Two planetary stages of a small gear motor run inside one fixed internal gear, and we need 5,000 of them a year. Measured from its front face, one set of three planets has its teeth from 0.6 to 13.3 mm and the other from 20.9 to 28.8 mm. All have 20 teeth, module 0.8, 20 degrees, and orbit at 18 mm radius; the suns have 25 teeth. A side load can push the front set 0.17 mm off centre, and it must still turn freely.

The gear sits in a 64 mm aluminium bore with a 4 mm wide keyway that reaches 33.8 mm from the axis, and has 29.5 mm of length. It holds back 3.3 Nm at peak, in both directions, in grease, with the housing anywhere from room temperature to 80 °C.

The tooth count follows from the mesh: 25 + 2 x 20 = 65. One profile runs through the full 29.3 mm, so a single broaching pass serves both stages. The blank is 42CrMo4 tube bought tempered to 30 HRC, so no heat treatment distorts the finished teeth.

Standard teeth would leave 0.08 mm of backlash, which is gone at 0.08 / (2 tan 20°) = 0.11 mm off centre. I shift the profile outward by 0.4 module, which gives 0.31 mm. The tip circle moves out with it, to 51 mm.

The outside is ground 0.04 mm over the bore to centre the gear. At 80 °C the aluminium has grown away by about that much, so a keyseat for a 4 x 20 mm key takes the torque. It is 2.5 mm deep and leaves 2.2 mm of steel over the tooth root.

The model, in FreeCAD:

```python
"""Ring gear."""

import math
import FreeCAD as App
import Part
from FreeCAD import Vector

LEAD_IN = 0.5
KEY_GRIP = 0.02
MODULE, PRESSURE_ANGLE, BACKLASH = 0.8, 20, 0.04
RING_TEETH = 65
RING_D = 64
RING_LENGTH = 29.3
RING_PRESS = 0.04
RING_SHIFT = 0.4  # profile shift in modules, outward: the teeth keep their backlash when a side load tilts the output carrier
RING_BORE = 51  # the tips move out with the shift, and stay clear of the planets' root fillets
RING_KEY = (4, 20)
RING_KEYSEAT = 2.5


def polar(r, angle):
    return Vector(r * math.cos(math.radians(angle)), r * math.sin(math.radians(angle)), 0)


def lean(height, angle):
    """How far a flank at that angle moves sideways over a height."""
    return height * math.tan(math.radians(angle))


def ring_section(bore, outside, start, end, edge=LEAD_IN):
    """The half section of a ring with chamfered corners."""
    r1, r2 = bore / 2, outside / 2
    corners = [
        (r1 + edge, start), (r2 - edge, start),
        (r2, start + edge), (r2, end - edge),
        (r2 - edge, end), (r1 + edge, end),
        (r1, end - edge), (r1, start + edge),
    ]
    points = [Vector(r, 0, z) for r, z in corners]
    return Part.Face(Part.makePolygon(points + points[:1]))


def flank(teeth, root, tip, backlash, steps=2):
    """(radius, half the tooth's angle) along an involute flank."""
    pitch = MODULE * teeth / 2
    base = pitch * math.cos(math.radians(PRESSURE_ANGLE))
    involute = lambda r: math.tan(math.acos(base / r)) - math.acos(base / r)
    start = max(base, root)
    radii = [start + (tip - start) * (k / steps) ** 1.3 for k in range(steps + 1)]
    return [(r, math.degrees((math.pi * MODULE / 2 - backlash) / (2 * pitch) + involute(pitch) - involute(r))) for r in radii]


def toothed(teeth, root, tip, backlash):
    """A spur gear's outline, with a tooth on x and straight lines between the teeth."""
    side = flank(teeth, root - 0.1, tip, backlash)
    edges = []
    for k in range(teeth):
        turn = 360 * k / teeth
        left = [polar(r, turn + a) for r, a in side]
        right = [polar(r, turn - a) for r, a in side]
        following = polar(side[0][0], 360 * ((k + 1) % teeth) / teeth - side[0][1])
        edges += [
            Part.Arc(*right).toShape(),
            Part.Arc(right[-1], polar(tip, turn), left[-1]).toShape(),
            Part.Arc(*reversed(left)).toShape(),
            Part.LineSegment(left[0], following).toShape(),
        ]
    return Part.Face(Part.Wire(edges))


def slot(x, z, length, width):
    """An upright slot across x, centred on y = 0."""
    r = width / 2
    low, high = z - length / 2 + r, z + length / 2 - r
    return Part.Face(Part.Wire([
        Part.LineSegment(Vector(x, r, low), Vector(x, r, high)).toShape(),
        Part.Arc(Vector(x, r, high), Vector(x, 0, high + r), Vector(x, -r, high)).toShape(),
        Part.LineSegment(Vector(x, -r, high), Vector(x, -r, low)).toShape(),
        Part.Arc(Vector(x, -r, low), Vector(x, 0, low - r), Vector(x, r, low)).toShape(),
    ]))


RING_ROOT = MODULE * (RING_TEETH / 2 + 1.25 + RING_SHIFT)
RING_BACKLASH = BACKLASH + 2 * lean(MODULE * RING_SHIFT, PRESSURE_ANGLE)

ring = ring_section(RING_BORE, RING_D + RING_PRESS, 0, RING_LENGTH).revolve(Vector(0, 0, 0), Vector(0, 0, 1), 360)
gear = toothed(RING_TEETH, RING_BORE / 2 - 0.2, RING_ROOT, -RING_BACKLASH)
ring = ring.cut(gear.extrude(Vector(0, 0, RING_LENGTH)))
keyseat = slot(RING_D / 2 - RING_KEYSEAT, RING_LENGTH / 2, RING_KEY[1], RING_KEY[0] - KEY_GRIP)
ring = ring.cut(keyseat.extrude(Vector(RING_KEY[0], 0, 0)))

result = ring
Part.show(result)
```
